Two upright copper blades of opposite polarity leave the back of a power shelf and enter a busbar clip. Something between them must fix their distance and make them share side and tip loads.

Datum: x from the shelf's rear face, z from its underside.

- Coated inner faces: 10 mm apart, flat from z 1 to 23.5 and from x 3 to 85.
- Each blade is 10 mm thick plus coats and has two 4.5 mm holes at z 11: one blade at x 15.5 and 53.5, the other at x 34.5 and 72.5.
- No metal may join the two blades, which are 12 V apart.
- Load: 100 N down on one blade's tip, at x 198; half should pass to the other blade.
- The blades run warm, in dry indoor air.
- 1,000 a year.

A plain insulating block is enough, so I saw it from 10 mm phenolic laminate strip and drill and tap it in a jig. The stock thickness sets the gap, and a mould would gain nothing on such a simple shape.

It is 76 mm long and 20 mm high, centred on the holes, and stays within the flat part of the blades' faces.

Four M4 threads run through it, 19 mm apart, used alternately from each side. Each screw must stop inside the block; about 8 mm of thread leaves nearly 2 mm to the other blade.

Passing 50 N across, with the tip 154 mm behind the block's middle, makes 7,700 N·mm. Two screws 38 mm apart resist it with about 200 N each, plus 25 N of direct load. Over 4 × 8 mm of thread that is 7 MPa, low for laminate.

The model, in OpenSCAD:

```openscad
/*
Blade spacer. Sets the gap between the poles, and joins the two bars into one beam across the shelf.

The origin is the block's middle, at x 44 and z 11 of the brief. Y points up and Z runs across the gap.
The x values in the constants count from the shelf's front, 637 mm ahead of its rear face.
*/

$fn = 96;

SKIN = 0.5;
BLADE_Y = 5.5;
BEND_X0 = 640;
BEND_X1 = 722;
SPACER_X = (BEND_X0 + BEND_X1) / 2;
SPACER_L = 76;
SPACER_H = 20;
SPACER_T = 2 * (BLADE_Y - SKIN);
SPACER_SCREWS = [for (i = [0:3]) [SPACER_X + (i - 1.5) * 19, pow(-1, i)]];  // x and side: no screw reaches both poles

eps = 0.01;

module spacer() {
    difference() {
        cube([SPACER_L, SPACER_H, SPACER_T], center = true);
        for (s = SPACER_SCREWS)
            translate([s[0] - SPACER_X, 0, 0])
                cylinder(d = 4, h = SPACER_T + 2 * eps, center = true);  // M4
    }
}

spacer();
```
